Two pedals of a stepper are linked by a wire rope of 5 mm, coated to 6 mm, which makes half a turn round this wheel. The two runs leave it about 88 mm apart. The wheel rocks up to 39 degrees to and fro at each step and carries up to 6.8 kN from the two runs together. It is pressed on a plain bearing 20 mm across and 20 mm long, and sits in a fork with 20.5 mm between its tightened cheeks and room for a wheel 103 mm across. The rope should bend on at least 14 times its own diameter. Yearly need: 60,000.

Runs 88 mm apart put the rope's centre on an 88 mm circle, over 17 times the wire's diameter. That calls for a groove 82 mm across at its root. The rim is 100 mm, so the walls stand 9 mm high, more than the rope's thickness, and still clear the fork.

I mould the wheel in nylon with 30 % glass. The groove needs slides in the tool, and its walls lean outward, which lets the slides leave and guides the rope in. A solid wheel would sink and warp, so a 4 mm web with eight ribs a side joins rim and hub. Small bored bosses sit on the ribs.

The hub is 20 mm long, as the bearing is, and leaves 0.5 mm in the fork. Its bore is 0.08 mm under the bearing's size only over the middle 5 mm. Beyond that it opens with draft, so the press fit depends on one short land.

CAD program (CadQuery, mm):

```python
"""Pulley."""

import math
import cadquery as cq

LAND = 2.5
PULLEY_D = 100
PULLEY_ROOT = 82
PULLEY_RIM = 16
PULLEY_HUB = 20
BEARING_D = 20


def spoke_outline(wp, length, width, radius):
    """Spoke with a round boss in its middle."""
    a, w = length / 2, width / 2
    x = math.sqrt(radius**2 - w**2)
    return (
        wp.moveTo(-a, -w)
        .lineTo(-x, -w)
        .threePointArc((0, -radius), (x, -w))
        .lineTo(a, -w)
        .lineTo(a, w)
        .lineTo(x, w)
        .threePointArc((0, radius), (-x, w))
        .lineTo(-a, w)
        .close()
    )


r, root, rim, hub, bore = PULLEY_D / 2, PULLEY_ROOT / 2, PULLEY_RIM / 2, PULLEY_HUB / 2, BEARING_D / 2 - 0.04
half = [(bore, LAND), (bore + 0.07, hub - 0.6), (bore + 0.4, hub), (bore + 3.3, hub), (bore + 3.6, 2), (root - 3.2, 2), (root - 2.6, rim - 2), (r - 1.5, rim), (r, rim - 0.8), (r, rim - 2.2), (root, 2.2)]
outline = half + [(x, -z) for x, z in half[::-1]]

# Half section (r, z), with the web and groove corners rounded
section = (
    cq.Sketch()
    .polygon(outline + outline[:1])
    .vertices(cq.selectors.BoxSelector((bore + 3.5, -2.1, -1), (root - 3.1, 2.1, 1)))
    .fillet(1)
    .reset()
    .vertices(cq.selectors.BoxSelector((root - 1, -3, -1), (root + 1, 3, 1)))
    .fillet(3)
    .reset()
)
pulley = cq.Workplane("XZ").placeSketch(section).revolve(360, (0, 0, 0), (0, 1, 0))

# Spokes, drafted 1 degree to both sides of the web
middle = (bore + root) / 2
length = root - bore - 4
height = rim - 2.5
inset = height * math.tan(math.radians(1))
plane = cq.Workplane("XY", origin=(middle, 0, 0))
upper = spoke_outline(plane, length, 2, 4).extrude(height, taper=1)
lower = spoke_outline(cq.Workplane("XY", origin=(middle, 0, 0)), length, 2, 4).workplane(offset=-height)
lower = spoke_outline(lower, length - 2 * inset, 2 - 2 * inset, 4 - inset).loft(combine=False)
for i in range(8):
    for spoke in (upper, lower):
        pulley = pulley.union(spoke.rotate((0, 0, 0), (0, 0, 1), i * 45))

holes = cq.Workplane("XY").polarArray(middle, 0, 360, 8).circle(2.2).extrude(rim, both=True)
pulley = pulley.cut(holes)

result = pulley
```
